- Carries a motor's torque from the rotor hub into three planets: 0.94 N m at peak, a third of that continuously, at up to 2,560 rpm.
- Datum: axis, output face z = 0.
- Planets: 33 teeth, module 0.3, 20°, centres 6.6 mm from the axis, 5 mm wide, between z 7.35 and 12.35. Their profile shift can be chosen to suit.
- Lower bearing: 3 mm bore, z 4.6 to 7.1. Its inner ring must be clamped to the gear from below, through an 8 mm access bore.
- Rotor hub: steel, from z 12.6 to 17.1. A bearing round it limits its neck to 5 mm outside. The joint must centre the gear, have no play and not slip.
- Greased for life.
- 1,500 a year.

The centre distance fixes 11 teeth: 2 × 6.6/0.3 − 33. So few would be undercut below a shift of (17 − 11)/17 = 0.35, so the gear takes +0.4 and the planets −0.4.

Each planet loads it with 0.94/(3 × 0.00165) = 190 N. On 5 mm that is about 1,850 MPa of contact pressure at peak, which needs a hard case: 16MnCr5, hobbed, case-hardened and ground. The roots, 2.79 mm across, lie below the 3 mm shank, so the gaps run out into it at both ends. The program draws 0.3 mm, but even a hob 8 mm across that stops level with the teeth's ends cuts √(2 × 4 × 0.105) = 0.9 mm into the shank. That leaves 1 mm of the round part in the hub whole, enough to centre the gear; a larger hob leaves less.

The shank's round part centres the gear in the hub. A 2.3 mm square above it drives without slip. Its corners are turned to 2.9 mm, so they pass the hub's round seat first. Round part and square are both pressed in: the hub's seat and square hole are 0.015 mm smaller, which leaves no play. Torsion there is 940/(0.208 × 2.3³) = 371 MPa. The lower end stops 0.1 mm inside the bearing, so that an M1.6 screw and washer clamp the inner ring.

CAD program (build123d, mm):

```python
"""Large sun gear."""

from math import acos, cos, degrees, pi, radians, sin, tan
from build123d import *

SEAT = 0.002  # in the output bearings' inner rings, js5: thin rings bear no more
CLOSE = 0.01  # slid in by hand: the bearings' outer rings, the planet pins' free ends, the carrier's tenons, the rotor's journal
SLIP = 0.02  # slid on or bonded
STATOR_GAP = 0.05  # bonded in the cage's bore, which closes as the flange is shrunk on
EDGE, LEAD_IN = 0.2, 0.3
ROOM = 0.3  # between what turns and what stands
STACK_LEDGE = 0.45
FLOOR = 1.5
LAMINATION = 0.35
SHOE = 0.5
EPOXY, ENAMEL = 0.08, 0.025  # the slot coat; the wire's enamel, on its diameter
WIRE_GAP = 0.02
RIM_WIDTH = 0.8
MAGNET_SHARE = 0.9
MAGNET_OVERHANG = 0.3
BACK_IRON = 1.0
IRON_LIP = 0.5
MAGNET_TAIL = 0.8  # the magnets reach past the back iron's end, down to the Hall sensors
MODULE, PRESSURE_ANGLE, BACKLASH = 0.3, 20, 0.012  # in each mesh; with the needles' play 8.3 arcmin at the large output, 8.7 at the small
TIP_RELIEF = 0.06  # keeps the ring's tips out of the planets' root fillets
OVERRUN = 0.3  # of hob and broach, past each face
PLANETS, PLANET_WIDTH, PLANET_PLAY = 3, 5.0, 0.05
PIN_GRIP = 1.6
SHIM = 0.2
SHOULDER, PRELOAD_SHIM, PLATE = 0.6, 0.3, 3.5
TENON = 1.0
RING_FLANGE = 1.3
SUN_SHAFT_R, SQUARE, SQUARE_R, SQUARE_L = 1.5, 2.3, 1.45, 2.4  # the shank ends in a square: across flats, its corners' radius, length
SUN_THREAD = 1.6
SUN_THREAD_DEPTH = 3.4
SUN_BEARING = (3, 6, 2.5)
ET2216, ET2520 = (16, 22, 4), (20, 25, 4)
HUB_WALL = 0.7
ROTOR_COVER = 0.3
BOARD = 0.6
LEAD_SLOT = (4.8, 1.6)


class Unit:
    """What follows from a size's own numbers."""

    def __init__(self):
        self.home = Location((*self.at, 0))
        # Levels, from the rear cover's floor up
        self.floor_top = self.belly_z + FLOOR
        self.ring_z = self.floor_top - BOARD
        self.ring_flange_top = self.ring_z + RING_FLANGE
        self.lower_bearing_z = self.ring_z + 0.2
        self.shim_z = self.lower_bearing_z + self.bearing[2]
        self.carrier_z = self.shim_z + PRELOAD_SHIM
        self.planet_z = self.carrier_z + SHIM + PLANET_PLAY
        self.plate_z = self.planet_z + PLANET_WIDTH + PLANET_PLAY + SHIM
        self.plate_top, self.tenon_top = self.plate_z + PLATE, self.plate_z + TENON
        self.ring_top = self.plate_z + self.bearing[2]
        self.pin_z = self.carrier_z - PIN_GRIP
        self.sun_bearing_z = self.carrier_z - SUN_BEARING[2]
        self.rotor_bearing_z = self.plate_z + 0.4
        self.hub_z = self.ring_top + SHOULDER + ROOM
        self.hub_floor = self.plate_top + ROOM + HUB_WALL
        self.sun_z, self.sun_top = self.sun_bearing_z + 0.1, self.hub_floor - 0.1
        self.iron_top = self.deck - ROTOR_COVER
        self.magnet_z = self.ring_flange_top + ROOM
        self.iron_z = self.magnet_z + MAGNET_TAIL
        self.stack_z = self.iron_z + MAGNET_OVERHANG
        self.stack_top = self.stack_z + self.laminations * LAMINATION
        self.magnet_top = self.stack_top + MAGNET_OVERHANG
        self.cage_bottom = min(self.stack_z - 0.6, self.flange_z - 0.7)
        self.lead_z = self.stack_top + LEAD_SLOT[1] / 2 + 0.8
        # Radii, from the gears out
        self.sun, self.planet, self.ring = self.teeth
        self.pin_r = MODULE * (self.sun + self.planet) / 2
        self.sun_tip, self.planet_tip = tip_radius(self.sun, self.shift), tip_radius(self.planet, -self.shift)
        self.planet_room = self.planet_tip + 0.2
        self.ring_bore_r = MODULE * (self.ring / 2 - 1 - self.shift) + TIP_RELIEF
        self.spigot_r = self.bearing[0] / 2 + SEAT
        self.shoulder_r = self.bearing[0] / 2 + SHOULDER
        self.pillar_r, self.pillar_inner_r = self.bearing[0] / 2 - 0.1, self.pin_r * 0.6
        self.tenon_r = self.socket_d / 2 - CLOSE
        self.board_r = self.ring_r + 0.1
        self.magnet_r = self.stator_r - self.air_gap
        self.iron_r = self.magnet_r - self.magnet - SLIP
        self.iron_bore_r = self.iron_r - BACK_IRON
        self.lip_r = self.iron_bore_r - IRON_LIP
        self.cover_screw_r = (self.hub_r + 0.05 + self.head_r) / 2
        self.shoe_r = self.stator_r + SHOE
        self.rim_r = self.slot_r + RIM_WIDTH
        self.yoke_r = self.cage_bore_r - STATOR_GAP
        self.ledge_r = self.cage_bore_r - STACK_LEDGE
        self.cover_r = self.flange_r + self.cover_proud
        self.flat_r = rim_radius(self, self.rear) - 0.7  # seat of the lead clip
        # A coil: its two layers' distances from the tooth's middle, and the level at which its half-round heads begin
        self.wire_pitch = self.wire + ENAMEL
        self.layers = [self.tooth / 2 + EPOXY + self.wire_pitch / 2 + k * (self.wire + WIRE_GAP) for k in range(2)]
        self.coil_half = self.layers[1] + self.wire / 2
        self.head_z = self.coil_top - self.coil_half
        # Angles
        self.slots = len(self.winding)
        self.slot_pitch = 360 / self.slots
        self.tooth_angles = around(self.slots, self.tooth_angle)
        self.key_angle = self.tooth_angles[self.key_tooth]
        self.lead_slot = self.tooth_angles[self.lead_tooth] + self.slot_pitch / 2  # the stator's slot behind the leads' way out
        self.thermistor_slot = self.lead_slot - 2 * self.slot_pitch
        self.magnet_arc = MAGNET_SHARE * 360 / self.poles
        meshes = self.sun + self.ring  # a planet fits in at so many places round the sun
        self.planet_angles = [self.hub_angle + round(k * meshes / PLANETS) * 360 / meshes for k in range(PLANETS)]
        self.pillar_angles = [(a + b) / 2 for a, b in zip(self.planet_angles, [*self.planet_angles[1:], self.hub_angle + 360])]


def around(count, first=0):
    return [first + k * 360 / count for k in range(count)]


def polar(r, angle):
    return r * cos(radians(angle)), r * sin(radians(angle))


def tip_radius(teeth, shift):
    return MODULE * (teeth / 2 + 1 + shift)


def rim_radius(s, angle):
    return s.pad_r if any((angle - start) % 360 < end - start for start, end in s.pads) else s.flange_r


class Large(Unit):
    name, at, length, grams = "Large", (39.8, 0), 22.5, 190
    rated, peak, no_load_rpm = 2.5, 7.5, 320
    # Base: pads, tabs and feet run from one angle to another, tabs and feet to a level
    flange_r, pad_r, cover_proud, foot_r = 30.9, 32.1, 0.1, 29.2
    cover_z, flange_z, flange_top = 3.2, 4.2, 9.8
    pads, cover_pads, run_outs = [(-141, -122), (-67, -50), (39, 58), (113, 130)], [], ()
    tabs = [(-115, -87, 5.7), (-87, -70, 4.7), (-44, 2, 5.8), (68, 112, 5.7), (164, 198, 5.8), (198, 215, 4.7)]
    feet = [(-115, -109, 1.7), (-28, -22, 1.7), (97, 103, 1.7), (150, 156, 1.7)]
    post_r, posts, threaded_posts, bushes = 28.7, (-131, 49), (-61, 119), (-131, 49)
    side_post_r, side_posts, studs = 28.45, (-8, 170), (-73, 107)
    hole_r, cover_screws, m3_holes = 28.8, (-180, -144, -95, -18, 34, 93, 140), ()
    mounts = (-123, -49, 57, 131)
    side_screws, side_screw_z, side_screw_l = (-55.5, 42, 124.5), 7.4, 6
    belly_r, belly_z, belly_edge = 25.8, 1.7, 0
    # Cage and orange ring. Windows are (angle, width), each with its like opposite; the leads leave in place of one
    cage_r, cage_bore_r, cage_z, cage_top, orange_r, orange_hole, seam = 26.25, 23.55, 12.5, 20.9, 26.5, None, None
    skirt_r, register_r = 25.85, 24.45
    bore_edge = EDGE
    windows = [(-101, 7.6), (-80, 7.8), (-56, 5.8), (-41, 4.7), (-25.5, 6.0), (-9, 5.4), (10, 8.4), (30, 5.6), (44, 3.5), (59, 6.8)]
    window_z, window_top, stepped, rear, vents, vent_z = 13.3, 18.7, (-80,), 79, (-68.5, 111.5), 19.6
    top_holes = (-172, -153, -128, -109, -90, -72, -50, -28, -5, 11, 32, 53, 72, 91, 108, 131, 142, 153, 171)
    top_hole_d, spot_holes, top_pockets, top_notches = 1.6, (), (22,), (-18,)
    # Hub
    hub_r, hub_bore_r, hub_circle, hub_angle, pilot_ring_h = 13.8, 6.7, 20, -92, 1.7
    deck, head_r, cover_screw_angle, cover_seam = 20.3, 15.7, -88, -96
    # Stator
    tooth_angle, stator_r, slot_r, coil_top, wire, turns = -96.5, 16.1, 22.25, 20.2, 0.5, 20
    winding, parallel = "AaAaACcCcCBbBbaAaAacCcCBbBbB", {2: 16}  # lower case: connected the other way round
    laminations, tooth, slot_mouth, key_tooth, lead_tooth = 27, 1.4, 1.2, 9, 13
    # Rotor and gears
    poles, air_gap, magnet = 30, 0.25, 1.05
    teeth, shift, bearing = (11, 33, 77), 0.4, ET2520
    ring_r, ring_screw_r, ring_flange_r = 13.55, 15.0, 16.3
    pillar_screw_r, pillar_thread, socket_d = 7.9, 2.0, 3.0
    output_circle, output_thread, output_depth = 15, 2.5, 5.0


class Small(Unit):
    name, at, length, grams = "Small", (-23.9, -3), 20.5, 140
    rated, peak, no_load_rpm = 1.8, 5.5, 330
    # Base
    flange_r, pad_r, cover_proud, foot_r = 26.5, 27.4, 0.1, 26.6
    cover_z, flange_z, flange_top = 3.8, 4.6, 9.3
    pads = cover_pads = [(-76, 266)]
    run_outs = (-91,)  # a flat by which the rim runs smoothly into its one relief
    tabs = [(-142.5, -129, 6.7), (-98.5, -96, 6.3), (-96, -77, 5.5), (-40, -23, 6.4), (60, 77, 6.4), (185, 197, 6.4)]
    feet = [(-142.5, -139.5, 3.2), (-40, -34, 2.2), (60, 68, 2.2), (142, 150, 2.2)]
    post_r, posts, threaded_posts, bushes = 25.35, (-65, -12, 52, 135), (), ()
    side_post_r, side_posts, studs = None, (), ()
    hole_r, cover_screws, m3_holes = 25.0, (-139, -44, 15, 82, 157), (-110, 40, 179)
    mounts = ()
    side_screws, side_screw_z, side_screw_l = (-120, 31, 124), 7.1, 5
    belly_r, belly_z, belly_edge = 22.2, 0.2, 1.3
    # Cage and orange ring
    cage_r, cage_bore_r, cage_z, cage_top, orange_r, orange_hole, seam = 23.0, 20.7, 11.7, 18.5, 23.15, (-126.5, 1.0), (-126, -1.6)
    skirt_r, register_r = 22.7, 21.3
    bore_edge = LEAD_IN
    windows = [(-102, 7.6), (-80, 6.0), (-57, 4.4), (-45, 1.8), (-32, 5.6), (-1, 8.2), (21.5, 3.4), (38, 5.0), (54, 2.4)]
    window_z, window_top, stepped, rear, vents, vent_z = 12.3, 16.6, (), 100, (-67, 113), 17.5
    top_holes = (-170, -151, -119, -106, -71, -46, -24, -4, 14, 30, 40, 59, 79, 101, 153, 171)
    top_hole_d, spot_holes, top_pockets, top_notches = 1.4, (-89, 123), (-37, 133), (140,)
    # Hub
    hub_r, hub_bore_r, hub_circle, hub_angle, pilot_ring_h = 12.05, 5.95, 17.2, -90, 1.5
    deck, head_r, cover_screw_angle, cover_seam = 18.4, 13.9, -80, None
    # Stator
    tooth_angle, stator_r, slot_r, coil_top, wire, turns = -87, 14.3, 19.7, 18.1, 0.45, 19
    winding, parallel = "AaAacCcCcbBbBAaAacCcCBbBbB", {5: 18, 11: 24}
    laminations, tooth, slot_mouth, key_tooth, lead_tooth = 28, 1.5, 1.1, 8, 13
    # Rotor and gears
    poles, air_gap, magnet = 28, 0.2, 1.1
    teeth, shift, bearing = (14, 28, 70), 0.2, ET2216
    ring_r, ring_screw_r, ring_flange_r = 11.8, 13.2, 14.5
    pillar_screw_r, pillar_thread, socket_d = 6.2, 1.6, 2.5
    output_circle, output_thread, output_depth = 12, 2.0, 4.0


LARGE, SMALL = SIZES = Large(), Small()
BOTTOM = (Align.CENTER, Align.CENTER, Align.MIN)


def corners(section):
    """A section's points, with each chamfer opened into two."""
    points = []
    for before, here, after in zip(section[-1:] + section[:-1], section, section[1:] + section[:1]):
        at = Vector(*here[:2])
        ends = [at + (Vector(*p[:2]) - at).normalized() * here[2] for p in (before, after)] if len(here) > 2 else [at]
        points += [(p.X, p.Y) for p in ends]
    return points


def half_section(section):
    with BuildSketch(Plane.XZ) as sketch:
        Polygon(*corners(section), align=None)
    return sketch.sketch


def from_underneath(places):
    return [Location(place, (180, 0, 0)) for place in places]


def flank(teeth, shift, inner, outer, thinning, steps=2):
    """Half of an involute tooth, root to tip: (radius, degrees from the tooth's middle)."""
    angle, pitch = radians(PRESSURE_ANGLE), MODULE * teeth / 2
    base = pitch * cos(angle)
    involute = lambda a: tan(a) - a
    half = (MODULE * (pi / 2 + 2 * shift * tan(angle)) - thinning) / (2 * pitch) + involute(angle)
    start = max(base, inner)
    radii = ([inner] if inner < base else []) + [start + (outer - start) * k / steps for k in range(steps + 1)]
    return [(r, degrees(half - involute(acos(min(base / r, 1))))) for r in radii]


def outer_flank(teeth, shift):
    tip = tip_radius(teeth, shift)
    return flank(teeth, shift, tip - 2.25 * MODULE, tip, BACKLASH / 2)


def toothed(teeth, side, z, first=0):
    with BuildSketch(Plane.XY.offset(z)) as sketch:
        with BuildLine():
            for angle in around(teeth, first):
                rising, falling = ([polar(r, angle + way * a) for r, a in side] for way in (-1, 1))
                for points in (rising, falling):
                    ThreePointArc(*points[-3:])
                    if len(points) > 3:
                        Line(*points[:2])
                ThreePointArc(rising[-1], polar(side[-1][0], angle), falling[-1])
                ThreePointArc(falling[0], polar(side[0][0], angle + 180 / teeth), polar(side[0][0], angle + 360 / teeth - side[0][1]))
        make_face()
    return sketch.sketch


def sun_section(s):
    """The square's corners pass through the hub's round seat, so that it finds its hole before the press begins."""
    step = s.sun_top - SQUARE_L
    return [(0, s.sun_z), (SUN_SHAFT_R, s.sun_z, EDGE), (SUN_SHAFT_R, s.carrier_z), (s.sun_tip, s.carrier_z, EDGE), (s.sun_tip, s.plate_z),
            (SUN_SHAFT_R, s.plate_z), (SUN_SHAFT_R, step - 0.1), (SQUARE_R, step), (SQUARE_R, s.sun_top, 0.35), (0, s.sun_top)]


def tooth_ends(tip, z, way):
    """What a lead-in takes off the teeth at the face z, which looks up (1) or down (-1)."""
    return half_section([(tip - 2 * EDGE, z + way * EDGE), (tip + EDGE, z + way * EDGE), (tip + EDGE, z - 2 * way * EDGE)])


L = LARGE
s = L

with BuildPart() as sun:
    revolve(half_section([p for p in sun_section(s) if p[0] <= SUN_SHAFT_R]), Axis.Z)
    with BuildSketch(Plane.XY.offset(s.carrier_z - OVERRUN)):  # the gaps run out on the shank
        Circle(s.sun_tip + 1)
        add(toothed(s.sun, outer_flank(s.sun, s.shift), 0), mode=Mode.SUBTRACT)
    extrude(amount=s.plate_z - s.carrier_z + 2 * OVERRUN, mode=Mode.SUBTRACT)
    extrude(toothed(s.sun, outer_flank(s.sun, s.shift), s.carrier_z), s.plate_z - s.carrier_z, (0, 0, 1))
    revolve(tooth_ends(s.sun_tip, s.carrier_z, -1), Axis.Z, mode=Mode.SUBTRACT)
    with Locations((0, 0, s.sun_top - SQUARE_L + 0.1)), PolarLocations(SQUARE, 4):  # flats of the square
        Box(SQUARE, 2 * SQUARE, SQUARE_L, align=BOTTOM, mode=Mode.SUBTRACT)
    with Locations(from_underneath([(0, 0, s.sun_z)])):
        Hole(SUN_THREAD / 2, SUN_THREAD_DEPTH)

result = sun.part
```
